Four push buttons sit on a small board at the robot's tail, and pupils press them all day. We need a holder that lets the board be fitted and removed by hand.

Take the datum on the deck's top, under the board's long centre line.
- Board: 20.3 x 30 mm, 1.6 mm thick, underside at 12.54 mm, level with the upper row of the controller's ports. Each long edge has a half-round notch of 0.8 mm radius, in line with the datum. The edges are otherwise bare for 1 mm.
- A cable plug is pushed on to one short end, along the board.
- Deck: 3 mm thick, with a 3.8 mm hole 4 mm from the datum, away from the plug. It takes M3, and no other hole lies on the board's centre line. The board stands at 27° to the deck's hole pattern. Beside one of its long edges the deck ends: its round rim passes about 5 mm from the datum.

Make 200 a year.

Fitting by hand suggests a snap. Two upright walls carry the board on ledges, and barbs close over its edges. Each wall must give 0.5 mm as the board goes in. It is 1.6 mm thick and free for 11.9 mm, so the strain is 1.5 x 1.6 x 0.5 / 11.9² = 0.85%. PA12 stands that many times over. Sintered on end, the walls bend along the layers.

The cable plug pushes along the board, where barbs hold little. A half-round rib in each wall stands in the board's notch and takes that push. Play beside the board is only 0.1 mm, so it hardly shifts sideways.

With a single deck hole on the centre line, none is left there for a peg. The base has a slot instead, which lets the clip turn and slide on its screw before it is tightened.

On one side the base and its wall overhang the deck's rim by about 7 mm. A hard press of 30 N on that ledge, 6 mm out from the rim, bends the base's 16 x 2.6 mm section with 30 x 6 / (16 x 2.6² / 6) = 10 MPa. PA12 stands over 40 MPa, so the overhang can stay.

The part in build123d (millimetres):

```python
"""Module clip. The button board snaps in from above."""

from build123d import *

LEAD_IN = 0.5
M3_CLEAR = 3.4
PITCH = 2.54
BOARD_T = 1.6
STANDOFF_H = 10
MODULE_W = 20.3
CLIP_L, CLIP_BASE, CLIP_WALL, CLIP_SLOT = 16, 2.6, 1.6, 4
CLIP_PLAY = 0.1
CATCH_PLAY = 0.35
LEDGE, BARB, BARB_H = 0.9, 0.5, 1.7  # reach of the ledge under the board's edge, reach of the barb over it, and the barb's height
NOTCH_R = 0.8
MODULE_Z = STANDOFF_H + PITCH
CATCH_Z = MODULE_Z + BOARD_T + CATCH_PLAY
ON_BASE = (Align.CENTER, Align.CENTER, Align.MIN)


def clip_section(play):
    """Two springy walls with a ledge and a barb for the board's edges."""
    edge = MODULE_W / 2
    inner, outer = edge + play, edge + play + CLIP_WALL
    with BuildSketch() as section:
        Polygon((0, 0), (outer, 0), (outer, CATCH_Z + BARB_H), (inner + LEAD_IN, CATCH_Z + BARB_H), (edge - BARB, CATCH_Z + 0.3),
                (edge - BARB, CATCH_Z), (inner, CATCH_Z), (inner, MODULE_Z), (edge - LEDGE, MODULE_Z),
                (edge - LEDGE, MODULE_Z - 0.8), (inner, MODULE_Z - 2), (inner, CLIP_BASE), (0, CLIP_BASE), align=None)
        fillet([v for v in section.vertices() if v.X > 1 and v.Y < CLIP_BASE + 1], 1)
        mirror(about=Plane.YZ)
    return section.sketch


with BuildPart() as clip:
    with BuildSketch(Plane.XZ):
        add(clip_section(CLIP_PLAY))
    extrude(amount=CLIP_L / 2, both=True)
    with Locations((0, 0, MODULE_Z)), GridLocations(MODULE_W + 2 * CLIP_PLAY, 0, 2, 1):
        Cylinder(NOTCH_R - CLIP_PLAY, CATCH_Z - MODULE_Z, align=ON_BASE)
    with BuildSketch():
        SlotCenterToCenter(2 * CLIP_SLOT, M3_CLEAR, rotation=90)
    extrude(amount=CLIP_BASE, mode=Mode.SUBTRACT)

result = clip.part
```
